- Carries two keyed acetal rail wheels. Places are measured from its middle.
- Two bought pillow blocks, bore 25 mm, at ±142.
- The wheels' 25 mm bores run from 162 to 240 on each side. A heavy washer and M8 screw hold each on, without squeezing the plastic.
- One axle of the two is driven: a sprocket, bore 25 mm, from -99.5 to -74. Both axles are to be the same piece.
- Keys are 8 x 7 mm to DIN 6885. Torque peaks at 80 N m, and one wheel may have to take it all.
- Wheel load is 0.9 kN running, and 1.8 kN when the frame stands on two wheels. On concrete it acts at 307.
- 100 a year, in damp air.

The bearings set the diameter, so I check it first. At the bearing the lever is 165 mm, so 0.9 kN gives 149 N m, which runs on undiminished between the bearings. The weakest section there is the sprocket's keyway, with a modulus of about 1250 mm³. It sees 119 MPa, reversing with each turn, and at most 238 on two wheels. Bright C45 bar takes that, and only its ends need turning.

The acetal limits the keys. 80 N m at 12.5 mm radius is 6.4 kN. A key 56 mm long bears on 48 x 3 mm, so 44 MPa, under acetal's yield of about 65. A 22 mm key would press with 152. In the steel sprocket that is harmless, so there I use 22 mm.

All three keyways lie in one line, 4 mm deep. The length is 480.6 mm, which puts each end 0.3 mm past the wheel's seat. The washer therefore seats on steel, and the wheel keeps a little float. Each end has an M8 thread 20 mm deep. A thin coat of wax slows rust.

CAD program (OpenSCAD, mm):

```openscad
// Axle.

$fn = 96;
eps = 0.01;

M8_PITCH = 1.25;
RAIL_GAUGE = 500;  // heating pipes
PIPE_D = 51;
FLANGE_PLAY = 4.5;
WHEEL_Y = 330;
WHEEL_W = WHEEL_Y - (RAIL_GAUGE + PIPE_D) / 2 - FLANGE_PLAY;
TREAD_W = 60;
HUB_W = 58;
WHEEL_POCKET = [60, 90];
AXLE_D = 25;
HUB_Y = WHEEL_Y - WHEEL_W - TREAD_W - HUB_W;
WHEEL_FLOAT = 0.3;
AXLE_L = 2 * (WHEEL_Y - WHEEL_POCKET[1] + WHEEL_FLOAT);
KEY_W = 8;
KEY_SUNK = 4;
WHEEL_KEY_L = 56;
SPROCKET_KEY_L = 22;
WHEEL_KEY_Y = HUB_Y + 40;
CHAIN_Y = -96;
SPROCKET_KEY_Y = CHAIN_Y + 9;

// Blind threads, drilled three pitches deeper.
module tapped(m, pitch, depth) {
    translate([0, 0, -depth])
        cylinder(d = m, h = depth + eps);
    translate([0, 0, -depth - 3 * pitch])
        cylinder(d = m - pitch, h = depth + 3 * pitch);
}

module keyway(z, length) {
    translate([AXLE_D / 2 - KEY_SUNK, 0, z])
        rotate([0, 90, 0])
            linear_extrude(KEY_SUNK + eps)
                hull()
                    for (way = [-1, 1])
                        translate([way * (length - KEY_W) / 2, 0])
                            circle(d = KEY_W);
}

module axle() {
    c = 1;
    r = AXLE_D / 2;
    difference() {
        rotate_extrude()
            polygon([
                [0, -AXLE_L / 2], [r - c, -AXLE_L / 2], [r, c - AXLE_L / 2],
                [r, AXLE_L / 2 - c], [r - c, AXLE_L / 2], [0, AXLE_L / 2]
            ]);
        for (way = [-1, 1])
            keyway(way * WHEEL_KEY_Y, WHEEL_KEY_L);
        keyway(SPROCKET_KEY_Y, SPROCKET_KEY_L);
        for (turned = [0, 180])
            rotate([turned, 0, 0])
                translate([0, 0, AXLE_L / 2])
                    tapped(8, M8_PITCH, 20);
    }
}

axle();
```
